Design the housing in which the first-stage rotor of an oil-sealed vane vacuum pump turns. Grey iron plates close both ends. Positions are x/y in mm from the shaft axis, seen from the front; the rotor turns clockwise.

- Rotor: Ø83.9 × 94.94, with 0.06 end play and 0.05 clearance at the top. Its vanes lift 16 mm.
- M8 tie rods: ±52/67, ±43/−52. Ø6 dowels at −60/22 and 0/−68 enter each end by up to 10.5.
- Gas enters from the rear plate, Ø25 at 40/46, and leaves to the front plate, 12 wide at −24/53.
- Passing through: oil Ø6 at 60/0, air Ø6 at −44/44.
- Two discharge reeds on top, 15.4 wide, each held by an M5 screw 28 from its port, lie under oil supplied from the rear at −18/61.
- Baffle: M5 at 30/68, 43 from the rear.
- Inside 1 Pa; outside up to 0.5 bar above atmosphere; 80 °C.
- 3,000 a year.

A rotor with 0.05 mm of clearance needs a housing that keeps its shape and grows with the end plates. I therefore sand-cast it in grey iron, then mill the ends and finish the bore.

- **Bore.** An 84 mm circle plus 16 mm of vane lift gives 100 mm, with its centre 8 mm below the shaft. The length of 95 mm leaves the end play.
- **Wall.** Round the lower half it is 8 mm at mid-length and about 7 mm at the ends, because of draft. With 1.5 bar outside and vacuum inside, 0.15 × 57 / 7 gives about 1.2 MPa.
- **Gas ports.** Inlet and outlet are notches milled from opposite ends, 30 and 20 mm deep.
- **Valve wells.** Two wells, 12 mm deep, hold oil over 8 mm ports. Their 16 mm width leaves 0.3 mm each side of a reed and keeps it straight. At the reed's tip each widens to 22 mm, so that gas and oil can pass.
- **Oil.** One 6 mm hole, drilled 57 mm from the rear, supplies both wells.

The part in build123d (millimetres):

```python
"""First stator."""

import functools
import math
from build123d import *

PITCH = {5: 0.8, 6: 1, 8: 1.25}
CLEAR = {5: 5.5, 6: 6.6, 8: 9}
SAND_STOCK = 2
THREAD = {"casing": 22, "frame": 10, "plug": 14, "tie rod": 17, "flange": 12.5, "plate": 18, "base": 23, "motor": 17, "foot": 8,
          "handle": 9.5, "guide": 12, "needle": 11, "stop": 17, "oilway": 13, "deck": 10.5, "reed": 9, "shroud": 10, "eye": 17, "oil pump": 9, "hub": 10, "earth": 11}  # tapped depths
INLET = (40, -47)
BALLAST_DUCT = (-44, 44)
DUCT_D = 6
PLATE_T = 16
ROTOR_D = 84
LENGTH, BORE = {1: 95, 2: 30}, {1: 100, 2: 96}  # the stages sweep 360 and 83 cm3 a turn, clockwise as seen from the front
OFFSET = {n: (BORE[n] - ROTOR_D) / 2 for n in BORE}
BLOCK_R = 58
BLOCK_SIDE = 60
BLOCK_TOP = 66
EAR_R = 9
DECK = 68
DECK_W = 80
TIE_RODS = [(-52, 67), (52, 67), (-43, -52), (43, -52)]
DOWELS = [(-60, 22), (0, -68)]
DOWEL_D = 6
GALLERY = (60, 0)
PIN_HOLE = {"bulkhead": 6, "plate": 9, "stack": 11, "idler": 10.5}
GALLERY_MOUTH = 71
SUCTION, SUCTION_D, SUCTION_DEPTH = (INLET[0], 46), 25, 30
WELL_X = -18
WELL_FEED = (WELL_X, 61)  # spilt oil keeps the first stage's valves covered
TRANSFER, TRANSFER_W, TRANSFER_DEPTH = [(-24, 53), (30, 53)], 12, {1: 20, 2: 12}
WELL_W, WELL_BAY, WELL_FLOOR, PORT_D, PORT_END, WELLS = 16, 22, 56, 8, 30, {1: (29, 57), 2: (15,)}  # the well keeps the reed straight; gas and oil pass its tip in the bay
REED_SCREW = 28
DECK_X, DECK_Z = 30, {1: 43, 2: 21}
UP, DOWN = (Align.CENTER, Align.CENTER, Align.MIN), (Align.CENTER, Align.CENTER, Align.MAX)


def front(z):
    return Plane.XY.offset(z)


def on_front(points, z):
    return [Pos(x, y, z) for x, y in points]


def on_back(points, z):
    return [Pos(x, y, z) * Rot(180, 0, 0) for x, y in points]


def on_top(points, y):
    return [Pos(x, y, z) * Rot(-90, 0, 0) for x, z in points]


def holes(places, d, depth):
    with Locations(*places):
        Cylinder(d / 2, depth, align=DOWN, mode=Mode.SUBTRACT)


def tapped(places, d, depth):
    holes(places, d, depth)
    holes(places, round(d - PITCH[d] + 0.01, 1), depth + 2.5 * PITCH[d])


def bosses(places, d, height, draft=2, mode=Mode.ADD):
    with Locations(*places):
        Cone(d / 2, d / 2 - height * math.tan(math.radians(draft)), height, align=UP, mode=mode)


def drafted(sketch, start, end, draft):
    """A prism along z that narrows from start to end."""
    with BuildPart(mode=Mode.PRIVATE) as prism:
        with BuildSketch():
            add(sketch)
        extrude(amount=abs(end - start), taper=draft)
        if end < start:
            mirror(about=Plane.XY, mode=Mode.REPLACE)
    return Pos(0, 0, start) * prism.part


def patch(x0, x1, y0, y1, r=0):
    with BuildSketch(mode=Mode.PRIVATE) as sketch:
        with Locations(((x0 + x1) / 2, (y0 + y1) / 2)):
            Rectangle(abs(x1 - x0), abs(y1 - y0))
        if r:
            fillet(sketch.vertices(), r)
    return sketch.sketch


def track(points, width):
    """What a cutter of that width clears along the points."""
    with BuildSketch(mode=Mode.PRIVATE) as sketch:
        for a, b in zip(points, points[1:]):
            SlotCenterPoint((Vector(a) + Vector(b)) / 2, b, width)
    return sketch.sketch


def is_corner(sketch, vertex):
    a, b = [edge % end for edge in sketch.edges() for end in (0, 1) if (edge @ end - Vector(vertex)).length < 1e-4]
    return a.cross(b).length > 0.05


@functools.cache
def block_casting(stage=0):
    """The casting of a stator or, with no stage, of all three plates; it parts at half its length."""
    length, top = (LENGTH[stage], DECK + SAND_STOCK + 0.5) if stage else (PLATE_T, BLOCK_TOP)
    with BuildSketch() as section:
        with Locations((0, -OFFSET[1])):
            Circle(BLOCK_R)
            Rectangle(2 * BLOCK_R, top + OFFSET[1], align=(Align.CENTER, Align.MIN))
        add(patch(0, BLOCK_SIDE, 0, top))
        with Locations(*TIE_RODS, *DOWELS, (GALLERY_MOUTH - EAR_R, 0)):
            Circle(EAR_R)
        fillet([v for v in section.vertices() if is_corner(section, v)], 3)
    with BuildPart() as block:
        add(drafted(section.sketch, length / 2, length + SAND_STOCK, 1.1))
        if stage:
            bosses([Pos(0, -OFFSET[stage], length / 2)], BORE[stage] - 6, length, -1.5, Mode.SUBTRACT)
        mirror(about=front(length / 2))
    return block.part


def block(stage=0):
    length = LENGTH.get(stage, PLATE_T)
    with BuildPart(mode=Mode.PRIVATE) as piece:
        add(block_casting(stage))
        extrude(patch(-80, 80, -80, 80), length, mode=Mode.INTERSECT)
        extrude(patch(-DECK_W / 2, DECK_W / 2, DECK, 80), length, mode=Mode.SUBTRACT)
        holes(on_front(TIE_RODS, length), CLEAR[8], length)
    return piece.part


def port_line(stage, duct):
    centre = Vector(0, -OFFSET[stage])
    return [centre + (Vector(duct) - centre).normalized() * (BORE[stage] / 2 - 4), duct]


def port(stage, duct, width):
    """A notch from the bore to a duct."""
    return track(port_line(stage, duct), width)


def well(z):
    return track([(WELL_X, z), (WELL_X + REED_SCREW, z)], WELL_W)


def stator(stage):
    length = LENGTH[stage]
    with BuildPart(mode=Mode.PRIVATE) as piece:
        add(block(stage))
        holes([Pos(0, -OFFSET[stage], length)], BORE[stage], length)
        holes(on_front([GALLERY], length), DUCT_D, length)
        for z in WELLS[stage]:
            extrude(Plane.XZ.offset(-DECK) * well(z), DECK - WELL_FLOOR, mode=Mode.SUBTRACT)
            holes(on_top([(WELL_X, z)], DECK), WELL_BAY, DECK - WELL_FLOOR)
            holes(on_top([(WELL_X, z)], WELL_FLOOR), PORT_D, WELL_FLOOR - PORT_END)
            tapped(on_top([(WELL_X + REED_SCREW, z)], WELL_FLOOR), 5, THREAD["reed"])
        tapped(on_top([(DECK_X, DECK_Z[stage])], DECK), 5, THREAD["deck"])
    return piece.part


with BuildPart() as piece:
    add(stator(1))
    holes(on_front([BALLAST_DUCT], LENGTH[1]), DUCT_D, LENGTH[1])
    holes(on_back([WELL_FEED], 0), DUCT_D, WELLS[1][-1])
    holes(on_front(DOWELS, LENGTH[1]) + on_back(DOWELS, 0), DOWEL_D, PIN_HOLE["stack"])
    extrude(port(1, SUCTION, SUCTION_D), SUCTION_DEPTH, mode=Mode.SUBTRACT)
    extrude(Pos(0, 0, LENGTH[1]) * port(1, TRANSFER[0], TRANSFER_W), -TRANSFER_DEPTH[1], mode=Mode.SUBTRACT)

result = piece.part
```
